This piece covers the back of the ring finger's last joint in a powered glove. An air actuator above it lengthens; this piece must not, so the finger curls.
- Datum: the middle of the actuator's tip plate, with y toward the fingertip. The plate is 17 mm wide, with a middle part 11 mm long, and is sewn on top.
- A second, equal plate is centred at y = -21.5. It straps the butt joint to the next cloth, which is 26 mm wide.
- Underneath hangs a fingertip pocket, 20 mm wide outside, its end rounded about the datum. It is sewn on by an outward rim that needs at least 3 mm.
- Between the plates the piece bends 45° toward the palm and 5° back, several times a minute.
- Pull along the finger: 14.4 N at worst.
- It lies on the skin and meets sweat.
- Yearly need: 20,000.

It must bend easily yet not stretch, and be kind to skin. Faced neoprene does both if its upper facing is woven, with the warp along the finger: the foam is soft, and the woven facing takes the pull. The usual knitted facing gives like a wetsuit, so it belongs only on the skin side. I use 2 mm. The worst pull of 14.4 N over a width of 26 mm is 0.55 N per mm, which a woven nylon facing bears easily and with little stretch.

The width is 26 mm. That matches the next length of cloth and leaves exactly 3 mm on each side of the 20 mm pocket for its rim. The tip is a half circle of 13 mm radius about the datum, so the rim keeps the same width right round the fingertip. The root is cut square at y = -21.5, under the middle of the second plate, where the joint does not flex. Between the two plates 10.5 mm of cloth stays free to bend.

There are no punched holes, as the needle makes its own. One steel-rule die cuts the outline.

The part in OpenSCAD (millimetres):

```openscad
// Ring tab.

$fn = 96;

CLOTH_T = 2;
NARROW = 26;  // finger tabs
past = 13;  // length past the tip plate's middle
tab_pitch = 21.5;  // from the middle of one plate to the next on that cut of cloth

module outline() {
    hull() {
        translate([0, past - NARROW / 2])
            circle(d = NARROW);
        translate([-NARROW / 2, -tab_pitch])
            square([NARROW, tab_pitch + past - NARROW / 2]);
    }
}

translate([0, 0, -CLOTH_T])
    linear_extrude(CLOTH_T)
        outline();
```
